This frame joins a walking robot's waist to its two swinging pelvis halves. Datum: midway between the hip centres; x right, y forward, z up, in mm.
- Servos: upright axes at x ±23, y 0. Each swings with its pelvis half, 45° forward and 5° back. Cases 35.6 wide, sliding in from the sides. Discs 22 across, outer faces at z 30 and 72, eight M2 threads on a 16 circle, 8 mm hubs.
- Waist fork: underside at z 80.4, front at y 17, arms at x ±20 to 24. A bar (y 6 to 12.5) and a lip (y -17 to -12.5) hang 5.4 from it, 30.5 wide; M2 holes at x 0 and ±10.3, z 77.7.
- Circuit board: back at y 20, top at z 90; holes at x ±22.5 for 3 mm pegs (z 85.5) and M2 screws (z 76.5).
- Supply tether: tied at y 24, z 37.

Loads: 1.5 N·m sideways on one leg; 230 N backward on the board. One a year.

One a year, with seats, posts and pegs on several sides, suits a resin print. Two 4 mm flanges reach over the servos' discs. Each seat is sunk 1 mm and open outward, so a servo slides in, and a channel lets its hub pass.

A 6 mm web joins the flanges and leaves 2.2 mm to each servo case, or 1.0 mm when the case swings 5° back. Over 26 mm of depth, 1.5 N·m gives 1500 / (26 × 6² / 6) = 9.6 MPa. Its roots have 2.5 mm fillets, because that moment turns the corner there.

On top, a bar and a lip complete the fork's lap, with slots for steel nuts. Two posts, 7 mm wide, carry the board on pegs and nuts. They stand 0.1 mm ahead of the fork's arms, so a 230 N blow closes the gap and the arms back them up. The web runs forward under the posts' shelf for the same blow. A lug with an eye takes the tether's tie.

The model, in build123d:

```python
"""Pelvis frame. Two flanges on a web: a double fork for the horns and idlers of the swing servos."""

import math
from build123d import *

SWING_X = 23
YAW_HORN_Z = 30
HORN_FACE = 21
HORN_PCD = 16
M2_HOLE = 2.2
NUTS = {2: (4, 1.6), 2.5: (5, 2), 3: (5.5, 2.4)}  # ISO 4032
PLAY = 0.2
NUT_PLAY = 0.1
LEAD_IN = 0.5
ARM_IN, ARM_OUT, SEAT_D, CHANNEL = 20, 24, 23, 8.6
HOOD_D, HOOD_TOP, HOOD_ROOF = 11.5, 29.5, 2
HALF_RING = range(180, 361, 45)
DEPTH = 17
TONGUE_W, TONGUE_H, TONGUE_PITCH = 30.5, 5.4, 10.3
TONGUE_IN = 6
TONGUE_NUT = 9
TONGUE_LAP = 12.5
PELVIS_Z = YAW_HORN_Z + HORN_FACE
PELVIS_TIP, PELVIS_HALF, WEB_T, WEB_HALF, WEB_FILLET = 3, 15, 6, 13, 2.5
TIE_W = 2.5
TIE_T = 1
HUB_H = 18
HUB_Y = 20
HUB_Z = 81
HUB_HOLE_X, HUB_HOLE_Y, PEG_D, PEG_H = 22.5, 4.5, 3, 4
HUB_HOLES, HUB_PEGS = ([(x * HUB_HOLE_X, y * HUB_HOLE_Y) for x in (-1, 1)] for y in (-1, 1))
POST_W, POST_HEEL, POST_NUT, POST_BORE = 7, 10.5, 3.5, 7.5
FEED_D, FEED_TIE_Z, FEED_LUG = 3.5, 37, (24, 12)  # two wires of AWG 14; the face and the height of their lug
ADD = Mode.ADD
CUT = Mode.SUBTRACT
X, Y, Z = Vector(1, 0, 0), Vector(0, 1, 0), Vector(0, 0, 1)
BOTH = (-1, 1)


def facing(origin, out, tail):
    """A place whose z points out and whose -y points along tail."""
    return Plane(origin, x_dir=(-Vector(tail)).cross(Vector(out)), z_dir=out).location


def about(middle, width):
    return middle - width / 2, middle + width / 2


def block(x, y, z, mode=ADD):
    """A box between two values on each axis."""
    with Locations(Vector(*(sum(span) / 2 for span in (x, y, z)))):
        Box(*(abs(b - a) for a, b in (x, y, z)), mode=mode)


def round_bar(d, z0, z1, mode=ADD, at=((0, 0),)):
    with Locations(*[(x, y, (z0 + z1) / 2) for x, y in at]):
        Cylinder(d / 2, abs(z1 - z0), mode=mode)


def outline(points, r=0):
    """A sketch through the points, with its corners rounded."""
    with BuildSketch() as sketch:
        with BuildLine():
            Polyline(*points, close=True)
        make_face()
        if r:
            fillet(sketch.vertices(), r)
    return sketch.sketch


def prism(sketch, axis, a, b, mode=ADD):
    """Extrudes a sketch from a to b along an axis; it lies in (y, z), (x, z) or (x, y)."""
    plane, way = {"x": (Plane.YZ, X), "y": (Plane.XZ, Y), "z": (Plane.XY, Z)}[axis]
    extrude(Pos(way * a) * (plane * sketch), amount=b - a, dir=way, mode=mode)


def ring(angles):
    """Places on the horn's bolt circle."""
    return [(HORN_PCD / 2 * math.cos(math.radians(a)), HORN_PCD / 2 * math.sin(math.radians(a))) for a in angles]


def horn_seat(place, tip, hood=True, rim=False):
    """Seat for a horn or idler that slides in from the arm's tip: a shoulder, five holes, and a channel for its nave under a hood."""
    with Locations(place):
        if hood:
            round_bar(HOOD_D, ARM_OUT, HOOD_TOP)
            block((-HOOD_D / 2, HOOD_D / 2), (0, tip), (ARM_OUT, HOOD_TOP))
            block((-HOOD_D, HOOD_D), (tip, HOOD_D), (ARM_OUT, HOOD_TOP), CUT)
        half, start = (SEAT_D / 2, 0) if rim else (SEAT_D, -SEAT_D / 4)
        round_bar(SEAT_D, ARM_IN, HORN_FACE, CUT)
        block((-half, half), (start, tip), (ARM_IN, HORN_FACE), CUT)
        round_bar(CHANNEL, ARM_IN, HOOD_TOP - HOOD_ROOF, CUT)
        block((-CHANNEL / 2, CHANNEL / 2), (0, tip), (ARM_IN, HOOD_TOP - HOOD_ROOF), CUT)
        round_bar(M2_HOLE, ARM_IN, ARM_OUT, CUT, ring(HALF_RING))
    lead_in = outline([(tip - LEAD_IN, HORN_FACE), (tip, HORN_FACE), (tip, HORN_FACE + LEAD_IN)])
    extrude(place * (Plane.YZ * lead_in), amount=half, both=True, mode=CUT)


def tongue(z, way):
    """Half of a lap joint, standing up (1) or down (-1) from a face at z: a bar with two nut slots, and a lip for the other half's bar.
    Both laps face the same way, so the halves meet with free room and close sideways, and the screws bend nothing."""
    flats, thick = NUTS[2]
    across, top = about(0, TONGUE_W), z + way * TONGUE_H
    block(across, (-way * TONGUE_LAP, -way * TONGUE_IN), (z, top))
    block(across, (way * TONGUE_LAP, way * DEPTH), (z, top - way * PLAY / 2))
    for x in BOTH:
        block(about(x * TONGUE_PITCH, flats + NUT_PLAY), (-way * TONGUE_NUT, -way * (TONGUE_NUT - thick - PLAY)), (z, top), CUT)
    with Locations(facing((0, 0, (z + top) / 2), Y, -Z)):
        round_bar(M2_HOLE, -DEPTH, DEPTH, CUT, [(k * TONGUE_PITCH, 0) for k in (-1, 0, 1)])


PELVIS_SEATS = {(x, z): facing((x * SWING_X, 0, PELVIS_Z), z * Z, -x * X) for x in BOTH for z in BOTH}
HUB_SEAT = facing((0, HUB_Y, HUB_Z), Y, -Z)


def hub_hole(x, y):
    """The place of one of the circuit board's holes in the pelvis frame: x is the way that its nut comes from."""
    return HUB_SEAT * Pos(x, y, 0) * Rot(0, 0, 180 * (x < 0))


half = SWING_X + PELVIS_TIP
with BuildPart() as frame:
    for z in BOTH:
        block((-half, half), (-PELVIS_HALF, PELVIS_HALF), (PELVIS_Z + z * ARM_IN, PELVIS_Z + z * ARM_OUT))
    block(about(0, WEB_T), (-WEB_HALF, WEB_HALF), about(PELVIS_Z, 2 * ARM_IN))
    roots = frame.edges().filter_by(Axis.Y).filter_by_position(Axis.X, -WEB_T, WEB_T)
    fillet(roots, WEB_FILLET)  # the standing leg's moment passes here
    for seat in PELVIS_SEATS.values():
        horn_seat(seat, PELVIS_TIP, hood=False, rim=True)
    # A shelf for the tongue's lip, and two posts for the circuit board. Each has a heel under the waist fork, with a nut in it, and a peg above.
    # Against a blow on the board, the fork's arms stand 0.1 behind the posts, and the web reaches forward under the shelf
    block((-half, half), (PELVIS_HALF, HUB_Y), (PELVIS_Z + ARM_IN, PELVIS_Z + ARM_OUT))
    block(about(0, WEB_T), (WEB_HALF, HUB_Y), about(PELVIS_Z, 2 * ARM_IN))
    tongue(PELVIS_Z + ARM_OUT, 1)
    foot, heel, top = PELVIS_Z + ARM_OUT, PELVIS_Z + ARM_OUT + TONGUE_H - PLAY, HUB_Z + HUB_H / 2
    post = [(POST_HEEL, foot), (HUB_Y, foot), (HUB_Y, top), (DEPTH + PLAY / 2, top), (DEPTH + PLAY / 2, heel), (POST_HEEL, heel)]
    for x in BOTH:
        prism(outline(post), "x", *about(x * HUB_HOLE_X, POST_W))
    flats, thick = NUTS[2]
    with Locations(*[hub_hole(x, y) for x, y in HUB_HOLES]):
        round_bar(M2_HOLE, -POST_BORE, 0, CUT)
        block((-0.6 * flats, POST_W), about(0, flats + NUT_PLAY), (-POST_NUT - thick - PLAY, -POST_NUT), CUT)
    with Locations(HUB_SEAT):
        round_bar(PEG_D, 0, PEG_H, at=HUB_PEGS)
    chamfer(frame.edges().filter_by(GeomType.CIRCLE).group_by(Axis.Y)[-1], LEAD_IN)
    # A lug with an eye for the tie that takes the pull of the supply's tether
    face, high = FEED_LUG
    block((-FEED_D, FEED_D), (WEB_HALF, face), about(FEED_TIE_Z, high))
    block((-FEED_D, FEED_D), (face - FEED_D - TIE_T - 2 * PLAY, face - FEED_D), about(FEED_TIE_Z, TIE_W + 2 * PLAY), CUT)

result = frame.part
```
